- Closes the lower half of a servo case that lies in a 10.5 mm deep wing bay, and holds its lowest mounting screw.
- Datum: middle of the case's bottom face, x toward the lead, z up.
- The section above is 30 x 10 with R1 corners and meets this part at z 18.5. Its spigot, 5.54 x 8.94, hangs 1.2 mm down at x 0.4.
- Four M1.6 screws come down at x ±13.6, y ±3.6, to z 14.7.
- Inside: a motor 10 long and 8 wide at x -8.3, whose rear boss ends at z 1.0; a board from x -3.2 to 10.8, with its back at y 3.3 and 0.1 mm of insulating film on that.
- A rubber grommet with a neck 2.8 wide and 4.9 high leaves the end x 15 at z 16.5. It must be gripped.
- Mounting screw M2.5 along y, at x 0, z -3.3; up to 20 N sideways.
- 3,000 a year.

The motor leaves little room across the case, so I want thin, stiff walls and threads in the same piece. Milled 6061 gives both without a mould.

The pocket is 8.5 mm wide, which leaves 0.75 mm side walls and 0.25 mm beside the motor. Its ends are round, R5.15, so about 0.45 mm of metal stays between pocket and screw threads, below the pocket's lead-in. The corners are R2.1, and a 4 mm cutter can reach the floor 17.7 mm down. That floor is 0.8 mm thick and ends 0.2 mm under the motor's boss, so a loose motor can hardly drop.

The threads are 4.6 mm deep for 3.8 mm of screw. A rebate 1.3 mm deep takes the spigot and stops the cup from shifting.

The grommet's notch is 2.5 mm wide and opens upward, so the cup slides over the grommet and squeezes it. The lug is 10 x 6 x 1.8 mm with a 3 mm hole.

The model, in FreeCAD:

```python
"""Bottom cup."""

import FreeCAD as App
import Part
from FreeCAD import Vector
from math import asin, cos, pi, radians, sin, tan

CASE_L = 30
CASE_W = 10
CASE_R = 1
LOWER_SEAM = 18.5
EDGE_BREAK = 0.15
LEAD_IN, FLARE_ANGLE = 0.3, 30  # the pockets are flared at the mouth
FLARE = LEAD_IN * tan(radians(FLARE_ANGLE))
LUG_T, LUG_R, LUG_HOLE = 1.8, 1, 3
FOOT_W, FOOT_L, FOOT_HOLE_Z = 10, 6, -3.3
SHAFT_X = 8.5
SCREW_X, SCREW_Y = 13.6, 3.6
SCREWS = [(i * SCREW_X, j * SCREW_Y) for i in (1, -1) for j in (1, -1)]
SCREW_D = 1.6
TAP_DRILL, TAP_DEPTH, TAP_DRILL_DEPTH = 1.25, 4.6, 5.6
STAGES = {
    1: (0.3, 8, 27, 0.8, 0.018),
    2: (0.3, 9, 28, 0.8, 0.015),
    3: (0.3, 9, 28, 1.3, 0.01),
    4: (0.3, 9, 28, 2.2, 0.01),
    5: (0.4, 9, 21, 3.4, 0.009),
}
MODULE, PINION_TEETH, WHEEL_TEETH = ({n: row[k] for n, row in STAGES.items()} for k in range(3))
CENTRES = {n: MODULE[n] * (PINION_TEETH[n] + WHEEL_TEETH[n]) / 2 for n in STAGES}
PIN_B_X = SHAFT_X - CENTRES[5]
PIN_A_X = PIN_B_X - CENTRES[4]
MOTOR_X = PIN_A_X - CENTRES[1]
SPIGOT_X = 0.4
SPIGOT_L = 5.6
SPIGOT_W = 9
SPIGOT_R = 1.1
REBATE_DEPTH = 1.3
CUP_FLOOR, CUP_ROOM, CUP_END_R, CUP_CORNER_R = 0.8, 4.25, 5.15, 2.1
GROMMET_Z = 16.5
GROMMET_R = 0.6
NOSE_H = 4.9
NOSE_W = 2.8
GROMMET_IN, SQUEEZE = 2.8, 0.15  # the notch squeezes each wall by 18 percent, and so grips the lead
NOTCH_H, NOTCH_W = NOSE_H - 2 * SQUEEZE, NOSE_W - 2 * SQUEEZE


def line(a, b):
    return Part.LineSegment(a, b).toShape()


def arc(a, b, c):
    return Part.Arc(a, b, c).toShape()


def flatted(x0, x1, end_r, half_width, corner_r, z):
    """Two round ends about x0 and x1, cut flat on both sides."""
    rise = half_width - corner_r
    low = asin(rise / (end_r - corner_r))  # where the corner meets the round end
    mid, top = (low + pi / 2) / 2, pi / 2
    run = (end_r - corner_r) * cos(low)

    def at(i, j, angle):
        x = x1 if i > 0 else x0
        return Vector(x + i * (run + corner_r * cos(angle)), j * (rise + corner_r * sin(angle)), z)

    return Part.Wire([
        arc(at(1, -1, low), Vector(x1 + end_r, 0, z), at(1, 1, low)),
        arc(at(1, 1, low), at(1, 1, mid), at(1, 1, top)),
        line(at(1, 1, top), at(-1, 1, top)),
        arc(at(-1, 1, top), at(-1, 1, mid), at(-1, 1, low)),
        arc(at(-1, 1, low), Vector(x0 - end_r, 0, z), at(-1, -1, low)),
        arc(at(-1, -1, low), at(-1, -1, mid), at(-1, -1, top)),
        line(at(-1, -1, top), at(1, -1, top)),
        arc(at(1, -1, top), at(1, -1, mid), at(1, -1, low)),
    ])


def rounded(x, length, width, r, z):
    """Rectangle with round corners, centred on (x, 0)."""

    def at(i, j, angle):
        return Vector(x + i * (length / 2 - r + r * cos(angle)), j * (width / 2 - r + r * sin(angle)), z)

    mid, top = pi / 4, pi / 2
    return Part.Wire([
        line(at(1, -1, 0), at(1, 1, 0)),
        arc(at(1, 1, 0), at(1, 1, mid), at(1, 1, top)),
        line(at(1, 1, top), at(-1, 1, top)),
        arc(at(-1, 1, top), at(-1, 1, mid), at(-1, 1, 0)),
        line(at(-1, 1, 0), at(-1, -1, 0)),
        arc(at(-1, -1, 0), at(-1, -1, mid), at(-1, -1, top)),
        line(at(-1, -1, top), at(1, -1, top)),
        arc(at(1, -1, top), at(1, -1, mid), at(1, -1, 0)),
    ])


def cup_pockets(z, grow=0):
    """Outline and floor of the room for motor and board, of the spigot's rebate, and of the grommet's notch."""
    return [
        (flatted(MOTOR_X, -MOTOR_X, CUP_END_R + grow, CUP_ROOM + grow, CUP_CORNER_R + grow, z), CUP_FLOOR),
        (rounded(SPIGOT_X, SPIGOT_L + 2 * grow, SPIGOT_W + 2 * grow, SPIGOT_R + grow, z), LOWER_SEAM - REBATE_DEPTH),
        (rounded(CASE_L / 2, 2 * GROMMET_IN + 2 * grow, NOTCH_W + 2 * grow, GROMMET_R + grow, z),
         GROMMET_Z - NOTCH_H / 2),
    ]


cup = Part.Face(rounded(0, CASE_L, CASE_W, CASE_R, 0)).extrude(Vector(0, 0, LOWER_SEAM))
cup = cup.makeChamfer(EDGE_BREAK, [e for e in cup.Edges if abs(e.CenterOfMass.z) < 0.001])

foot = Part.makeBox(FOOT_W, LUG_T, FOOT_L, Vector(-FOOT_W / 2, -LUG_T / 2, -FOOT_L))
foot = foot.makeFillet(LUG_R, [e for e in foot.Edges
                               if abs(e.CenterOfMass.z + FOOT_L) < 0.001
                               and abs(abs(e.CenterOfMass.x) - FOOT_W / 2) < 0.001])
foot = foot.cut(Part.makeCylinder(LUG_HOLE / 2, 2 * LUG_T, Vector(0, -LUG_T, FOOT_HOLE_Z), Vector(0, 1, 0)))
cup = cup.fuse(foot).removeSplitter()

mouths = cup_pockets(LOWER_SEAM, FLARE)
throats = cup_pockets(LOWER_SEAM - 2 * LEAD_IN, -FLARE)
for (outline, floor), (mouth, _), (throat, _) in zip(cup_pockets(LOWER_SEAM), mouths, throats):
    cup = cup.cut(Part.Face(outline).extrude(Vector(0, 0, floor - LOWER_SEAM)))
    # The lead-in of the pocket
    cup = cup.cut(Part.makeLoft([throat, mouth], True, True))

for x, y in SCREWS:
    for d, depth in ((SCREW_D, TAP_DEPTH), (TAP_DRILL, TAP_DRILL_DEPTH)):
        cup = cup.cut(Part.makeCylinder(d / 2, depth, Vector(x, y, LOWER_SEAM - depth)))

result = cup.removeSplitter()
Part.show(result)
```
